An aluminium neutral bar, 548 mm long and 30 x 4.76 mm in section, runs across a transformer about 25 mm from line terminals at 231 V, and needs a cover so that a loose bolt or a tool bridging the two doesn't cause a short circuit. Measured from its cable end, an M10 lug 30 mm wide sits on a hole at 20 mm, and upright bars 30 mm wide are bolted to its back face at 93, 313 and 533 mm, coming up from below. On the front face each of these joints has a washer of 24 mm diameter. The joints can shift 3 mm either way along the bar, and the uprights, whose tops are level with the bar's, can come to stand 2 mm higher or lower. All of the joints must clamp metal on metal. The cover is put on at the bench, before the bar is fitted, and works at class F temperatures. Only 600 are needed each year.

Tape wound on the bar needs no tool, fits the section exactly and suits 600 a year. The air gap already insulates at 231 V, so the cover only has to stop accidental contact, and a build of 0.5 mm is enough for that. At the joints and on the 43 mm at the cable end the sleeve leaves the metal bare for clamping, and a tool could still bridge the gap there. So the same tape is wound over each joint, with its bolt and nut, once it is tightened, and at the cable end from the sleeve to the cable's insulation once the lug is on.

The tape starts 43 mm from the cable end. A lug reaches 20 + 15 = 35 mm, so it stays clear. The tape then runs to the far end.

At each joint, windows are cut through to the metal, because tape in a clamped joint would block the current and creep under the bolt. The back windows are 36 mm long: the 30 mm upright plus 3 mm of shift each way; the last runs out at the bar's end. They are open at the bottom edge, where the upright comes in, and at the top edge too. If they stopped at the bar's top edge, a lip of tape would stand 0.5 mm proud of the bar's back face, and an upright that stands up to 2 mm high would be clamped on it. So the tape on the top edge is cut off flush with the back face over the whole length of each window. The front windows are 30 x 25 mm, for the 24 mm washer with the same shift.

The model, in OpenSCAD:

```openscad
// Neutral sleeve. Tape, wound on the bar; the three bolted laps are cut bare.
// x = 0 lies 285 mm from the bar's cable end; +y is the bar's back, and +z is up.

$fn = 96;

PLATE = 4.76;
WIDE_WASHER_D = 24;
SLOT_X = 6;
PITCH = 220;
LIMBS = [-PITCH, 0, PITCH];
BAR_W = 30;
START_X = 28;
NEUTRAL_END = -285;
NEUTRAL_BARE = 43;
SLEEVE_T = 0.5;
NEUTRAL_L = PITCH + START_X + BAR_W / 2 - NEUTRAL_END;
eps = 0.01;

module section() {
    difference() {
        offset(r = SLEEVE_T) square([PLATE, BAR_W], center = true);
        square([PLATE, BAR_W], center = true);
    }
}

// Bares the +y face of the bar and cuts off both corners of the tape, for uprights that stand high
module lap_cut() {
    w = BAR_W + SLOT_X;
    translate([-w / 2, PLATE / 2, -BAR_W / 2 - 2 * SLEEVE_T])
        cube([w, PLATE, BAR_W + 4 * SLEEVE_T]);
    translate([-w / 2, PLATE / 2 - eps, -BAR_W / 2])
        cube([w, PLATE, BAR_W]);
}

// Window for the wide washer in the -y face; overrun lengthens it along +x
module washer_cut(overrun = 0) {
    w = WIDE_WASHER_D + SLOT_X;
    h = WIDE_WASHER_D + 1;
    translate([-w / 2, -PLATE * 3 / 2, -h / 2])
        cube([w + overrun, PLATE + eps, h]);
}

difference() {
    translate([NEUTRAL_END + NEUTRAL_BARE, 0, 0])
        rotate([90, 0, 90])
            linear_extrude(height = NEUTRAL_L - NEUTRAL_BARE)
                section();
    for (x = LIMBS)
        translate([x + START_X, 0, 0]) {
            lap_cut();
            // the last window is open at the end of the sleeve
            washer_cut(overrun = x == PITCH ? eps : 0);
        }
}
```
